This piece closes the worktop round the coater's bowl and hangs the 12 kg spin unit from the deck. Datum: spindle axis, deck surface; x right, y to the rear.

- Deck: its opening reaches 166 mm from the axis at most in x and y. Four M6 screws come from below on a 310 square. The joint must be liquid-tight.
- Bowl: rim 320 in diameter, its top 4 above the deck, six M5 screws from below on radius 153, the first at 30°. A 16 mm notch through the rim, centred under the parked nozzle, lets the drain pipe down. A ring of 279.4 drops in from above.
- Arm shaft: 18 in diameter at (-107.7, 137.9). A 26 mm face seal runs on your top face, 20 above the deck.
- Parked nozzle: 27 in diameter at (-153, -31), 1 above that face. Four outlets in a row, 4.5 apart. They must stay in solvent vapour, and their clearing shots must drain into an 8 mm polypropylene pipe. The end outlet supplies solvent, and the arm can stop one pitch short.

Resist and solvents daily; 30 a year.

Solvents and a welded drain pipe point to polypropylene, milled from sheet to 20 mm. The deck's opening reaches 166 mm, and a foam gasket must run outside it, so the flange is 345 mm square with its gasket groove, 5 wide and 2.7 deep, centred 4 mm inside the edge.

The underside has a seat of 320.4 mm, 4 mm deep, which centres the bowl; the mouth above it is 280 mm. Blind holes take heat-set inserts, six for M5 and four for M6, since plastic threads would wear when the unit is lifted out. The arm shaft passes a 21 mm hole, inside the track of its 26 mm seal.

The park well is cut into the top. A funnel of 18 mm catches all four outlets. Round it runs a moat, 25 mm outside and 2.5 wide, holding 1.2 mL of solvent under the nozzle. Its weir stands 3 mm below the surface, so surplus solvent spills inward and rinses the drain. The top edge is rounded to 3 mm.

The part in CadQuery (millimetres):

```python
"""Spin flange."""

import cadquery as cq
from math import cos, radians, sin

INSERT_HOLE = {5: 6, 6: 7}  # for brass heat-set inserts
SOCKET_PLAY = 0.2  # of a PP pipe in the socket that it is welded to
GASKET_GROOVE_W = 5
GASKET_SEAT = 2.7


def polar(r, angle, centre=(0, 0)):
    return (centre[0] + r * cos(radians(angle)), centre[1] + r * sin(radians(angle)))


def circle_of(r, n, start=0, centre=(0, 0)):
    return [polar(r, start + 360 * k / n, centre) for k in range(n)]


def corners_of(w, h, centre=(0, 0)):
    return [(centre[0] + i * w / 2, centre[1] + j * h / 2) for i in (-1, 1) for j in (-1, 1)]


FLANGE, FLANGE_R, FLANGE_T, FLANGE_EDGE, MOUTH_R = 345, 15, 20, 3, 140
FLANGE_GASKET = (FLANGE - 8, FLANGE - 8, FLANGE_R - 4)
FLANGE_SCREWS = corners_of(310, 310)  # thumb screws from under the deck
RIM_R = 160
RIM_SEAT = 4
RIM_SEAT_D = 2 * RIM_R + 0.4
BOWL_SCREWS = circle_of(153, 6, 30)
ARM_REACH, ARM_BEARING = 175, 128  # the post's distance and bearing from the spindle
ARM_AT, ARM_TURN = polar(ARM_REACH, ARM_BEARING), ARM_BEARING - 180
ARM_RANGE = (-53, 60)
PARK_AT = polar(ARM_REACH, ARM_TURN + ARM_RANGE[0], ARM_AT)
PARK_D = 18
PARK_DEEP = 5
PARK_PIPE_D = 8
PARK_BORE = 6
PARK_SOCKET = 5
MOAT_D, MOAT_W, MOAT_DEEP, WEIR_DEEP = 25, 2.5, 10, 3
PARK_WELD_D = 20
ARM_HOLE_D = 21


def cylinders(points, d, z0, z1):
    return cq.Workplane("XY", origin=(0, 0, z0)).pushPoints(points).circle(d / 2).extrude(z1 - z0)


def pad(w, h, z0, z1, r):
    return cq.Workplane("XY", origin=(0, 0, z0)).rect(w, h).extrude(z1 - z0).edges("|Z").fillet(r)


def band(line, wide, z0, z1):
    """Along a rounded rectangle, which is given by width, height and radius."""
    w, h, r = line
    return pad(w + wide, h + wide, z0, z1, r + wide / 2).cut(
        pad(w - wide, h - wide, z0, z1, r - wide / 2)
    )


result = (
    pad(FLANGE, FLANGE, 0, FLANGE_T, FLANGE_R)
    .faces(">Z")
    .edges()
    .fillet(FLANGE_EDGE)
    .cut(cylinders([(0, 0)], 2 * MOUTH_R, 0, FLANGE_T))
    .cut(cylinders([(0, 0)], RIM_SEAT_D, 0, RIM_SEAT))  # centres the bowl
    .cut(cylinders(BOWL_SCREWS, INSERT_HOLE[5], RIM_SEAT, RIM_SEAT + 12))
    .cut(cylinders(FLANGE_SCREWS, INSERT_HOLE[6], 0, 13))
    .cut(band(FLANGE_GASKET, GASKET_GROOVE_W, 0, GASKET_SEAT))
    .cut(cylinders([ARM_AT], ARM_HOLE_D, 0, FLANGE_T))
)

# the park well with its weir and funnel
result = (
    result.cut(cylinders([PARK_AT], MOAT_D, FLANGE_T - MOAT_DEEP, FLANGE_T))
    .union(cylinders([PARK_AT], MOAT_D - 2 * MOAT_W, FLANGE_T - MOAT_DEEP, FLANGE_T - WEIR_DEEP))
    .cut(cylinders([PARK_AT], PARK_D, FLANGE_T - PARK_DEEP, FLANGE_T))
    .copyWorkplane(cq.Workplane("XY", origin=(0, 0, FLANGE_T - PARK_DEEP)))
    .pushPoints([PARK_AT])
    .cskHole(PARK_BORE, PARK_D, 2 * 59)
    .cut(cylinders([PARK_AT], PARK_PIPE_D + SOCKET_PLAY, 0, RIM_SEAT + PARK_SOCKET))
    .cut(cylinders([PARK_AT], PARK_WELD_D, 0, RIM_SEAT))
)
```
